Inside an android's jaw, a servo raises and lowers the chin's soft skin by about 6 mm. This link joins them, and also carries the pivot of a rocker that moves the lower lip.

- Datum: the servo's axis, along y; x forward, z up, mm.
- Servo horn: its face is at y = 6, with M2 threads 8 and 12 mm from the axis, on the line toward the rocker's pivot.
- Rocker: pivots at x = 30, z = −8, on a bush held by a 2.2 mm tapping screw; its near face is at y = −6.
- Skin: a steel button 5 mm across is held by a 5 × 2 magnet at about x = 37, z = −12, y = 0, facing forward and slightly up. It also pulls sideways.
- The jaw's opening is 25 mm wide.
- Loads: 6 N at the magnet; 13 N from the rocker in use, toward or away from the servo; 34 N if someone blocks the lip.
- Six a year.

Horn, pivot and magnet lie in three different planes, and a printed nylon part joins them without a tool or an assembly.

A flat arm 5 mm thick lies on the horn with two M2 × 8 screws, so it can't slip round. At its end a 6 mm boss crosses to y = −5.9, which leaves the rocker 0.1 mm, and takes its screw. From the boss a 6 mm wide limb carries the magnet on the middle line, so the chin isn't pushed askew.

The magnet sits in a cup 7.6 mm across whose rim stands 0.6 mm proud. The steel button drops in, so sideways pull meets the rim. The rim slopes at 45°, so the magnet must still keep the button from riding up it: with friction of 0.2, its hold of 6 N stands about 9 N sideways, against about 1 N on a flat face. A cone leads the button home.

The rocker sits beside the arm, so its force bends the arm sideways. With an arm 2.5 mm thick it would act 12 mm from the arm's middle, and 13 N would make about 160 N mm. At the outer screw hole that is 40 MPa, near what nylon stands, and a blocked lip's 34 N would make about 105 MPa and break it. So the arm is 5 mm thick. It grows away from the horn, which brings its middle to 10.75 mm from the rocker, and 3.9 mm of its width is left beside the hole. There 34 N makes 34 × 10.75 / (3.9 × 5² / 6) = 22 MPa in bending and 2 MPa along the arm, 24 MPa in all, and 13 N about 9 MPa. This is the place to test.

CAD program (CadQuery, mm):

```python
"""Chin link, drawn in the head's frame: heights count from the chin, and the servo's axis is at x = 74, z = 34."""

import math
import cadquery as cq

SKIN_WALL = 3
SKIN_GAP = 0.15
HEAD_ROWS = [(-5, 52, 3, 38, 2), (-3.6, 76, 14, 37, 2.1), (-1.5, 97, 21, 36, 2.4), (3, 109, 28, 34, 2.6), (9, 113, 34, 32, 2.6), (17, 114, 42, 30, 2.6),
             (30, 113, 52, 28, 2.7), (45, 114, 59, 25, 3), (60, 115, 64, 22, 3.3), (78, 115, 69, 18, 3.6), (96, 115, 72, 15, 3.8), (112, 115, 73, 12, 3.6),
             (126, 118, 74, 10, 3.3), (140, 122, 74, 8, 3), (156, 121, 72, 8, 2.7), (175, 116, 67, 8, 2.6), (195, 106, 59, 10, 2.5), (212, 91, 48, 12, 2.4),
             (225, 75, 35, 14, 2.2), (234, 56, 18, 16, 2), (239, 36, 3, 18, 2)]
BONES = {"chin": (0, 14, 17, 12, 2.5, 0), "muzzle": (0, 57, 17, 19, 5.5, 0), "socket": (28, 120, 16, 10, -9, 0), "inner corner": (19, 119, 6, 9, -3, 0),
         "brow ridge": (28, 138, 20, 7, 1.5, 0), "temple ridge": (50, 130, 11, 11, 4.5, -25), "glabella": (0, 135, 11, 8, 1.5, 0),
         "cheekbone": (47, 96, 16, 15, 5, 15), "cheek": (41, 63, 13, 24, 4, -20)}
MAGNET, MAGNET_CUP = (5, 2), (7.6, 0.6, 0.9)  # diameter, height; outside, rim, floor
MICRO_HOLES = (8, 12)
PILOT = {2: 1.6, 2.2: 1.7, 2.9: 2.3}  # for screws that cut their own thread
LIP_SERVO, LIP_HORN_Y = (74, 34), 6
ROCKER_PIVOT = (104, 26)
CHIN_HOLD = 23
sin = lambda angle: math.sin(math.radians(angle))
cos = lambda angle: math.cos(math.radians(angle))
polar = lambda r, angle, x=0, y=0: (x + r * cos(angle), y + r * sin(angle))
side_plane = lambda y: cq.Workplane("XZ", origin=(0, y, 0))  # sketched as x, height


def arm(plane, a, ra, b, rb):
    """The outline of a lever between a round end at a and one at b."""
    along, open_ = math.degrees(math.atan2(b[1] - a[1], b[0] - a[0])), math.degrees(math.acos((ra - rb) / math.dist(a, b)))
    p, q = [polar(ra, along + t, *a) for t in (open_, 180, -open_)], [polar(rb, along + t, *b) for t in (-open_, 0, open_)]
    return plane.moveTo(*p[0]).threePointArc(p[1], p[2]).lineTo(*q[0]).threePointArc(q[1], q[2]).close()


def through(rows, keys):
    """A natural cubic spline through rows of sizes; it runs on keys."""
    n = len(rows)
    step, columns = [b - a for a, b in zip(keys, keys[1:])], []
    for v in zip(*rows):
        lead, rest, bend = [0] * n, [0] * n, [0] * n
        for i in range(1, n - 1):
            pivot = 2 * (step[i - 1] + step[i]) - step[i - 1] * lead[i - 1]
            lead[i] = step[i] / pivot
            rest[i] = (6 * ((v[i + 1] - v[i]) / step[i] - (v[i] - v[i - 1]) / step[i - 1]) - step[i - 1] * rest[i - 1]) / pivot
        for i in range(n - 2, 0, -1):
            bend[i] = rest[i] - lead[i] * bend[i + 1]
        columns.append((v, bend))

    def at(key):
        key = min(max(key, keys[0]), keys[-1])
        i = min(sum(k <= key for k in keys), n - 1) - 1
        b = (key - keys[i]) / step[i]
        return [(1 - b) * v[i] + b * v[i + 1] + (((1 - b) ** 3 + b - 1) * m[i] + (b ** 3 - b) * m[i + 1]) * step[i] ** 2 / 6 for v, m in columns]
    return at


HEAD_RUN = [0]
for a, b in zip(HEAD_ROWS, HEAD_ROWS[1:]):
    HEAD_RUN.append(HEAD_RUN[-1] + math.dist(a[:3], b[:3]))
head_row = through(HEAD_ROWS, HEAD_RUN)


def swell(h):
    """The rise of the bones on the head's middle line."""
    rise = 0
    for y0, h0, wide, high, by, slant in BONES.values():
        c, s = cos(slant), sin(slant)
        u, v = -y0, h - h0
        rise += (2 if y0 else 1) * by * math.exp(-((u * c + v * s) / wide) ** 2 - ((v * c - u * s) / high) ** 2)
    return rise


def head_point(run):
    """A point of the head's middle line: run goes up its rows."""
    h, front = head_row(run)[:2]
    fade = min(max((front - 60) / 30, 0), 1)
    return cq.Vector(front + swell(h) * fade * fade * (3 - 2 * fade), 0, h)


def on_head(h, depth):
    """The plane that touches the head's middle line at a height, depth under the skin's face. Its Z points out."""
    low, high = 0, HEAD_RUN[-1]
    for _ in range(24):
        mid = (low + high) / 2
        low, high = (mid, high) if head_row(mid)[0] < h else (low, mid)
    out = cq.Vector(0, 1, 0).cross(head_point(low + 2) - head_point(low - 2)).normalized()
    return cq.Plane(origin=head_point(low) - out * depth, xDir=(0, 1, 0), normal=out)


SKULL_OUT = SKIN_WALL + SKIN_GAP


def magnet_cup():
    deep = MAGNET[1] + MAGNET_CUP[2]
    return cq.Workplane("XY", origin=(0, 0, -deep)).circle(MAGNET_CUP[0] / 2).extrude(deep + MAGNET_CUP[1])


def magnet_seat():
    """The magnet's bore, and the cone that leads the keeper in."""
    r = MAGNET[0] / 2 + 0.05
    profile = [(0, -MAGNET[1]), (r, -MAGNET[1]), (r, 0), (r + 1.2, 1.2), (r + 1.2, 2), (0, 2)]
    return cq.Workplane("XZ").polyline(profile).close().revolve(360, (0, 0), (0, 1))


CHIN_HORN_ANGLE = math.degrees(math.atan2(ROCKER_PIVOT[1] - LIP_SERVO[1], ROCKER_PIVOT[0] - LIP_SERVO[0]))
ROCKER_Y = -LIP_HORN_Y


def make_chin_link():
    """Screwed to its servo's horn; its magnet holds the chin, and the lip rocker pivots on its boss."""
    hold = on_head(CHIN_HOLD, SKULL_OUT + MAGNET_CUP[1])
    place = cq.Location(hold)
    back = hold.toWorldCoords((0, 0, -MAGNET[1] - MAGNET_CUP[2]))
    screws = [polar(r, CHIN_HORN_ANGLE, *LIP_SERVO) for r in MICRO_HOLES]
    return (
        arm(side_plane(LIP_HORN_Y), screws[0], 3, ROCKER_PIVOT, 3.2).extrude(5)  # so thick because a blocked lip bends it sideways
        .union(side_plane(LIP_HORN_Y).moveTo(*ROCKER_PIVOT).circle(3).extrude(LIP_HORN_Y - ROCKER_Y - 0.1))
        .union(arm(side_plane(3), ROCKER_PIVOT, 2.5, (back.x, back.z), 2).extrude(6))
        .union(cq.Workplane(obj=magnet_cup().val().moved(place)))
        .cut(cq.Workplane(obj=magnet_seat().val().moved(place)))
        .cut(side_plane(0).pushPoints(screws).circle(2.2 / 2).extrude(-10))
        .cut(side_plane(ROCKER_Y).moveTo(*ROCKER_PIVOT).circle(PILOT[2.2] / 2).extrude(-9))
    )


result = make_chin_link()
```
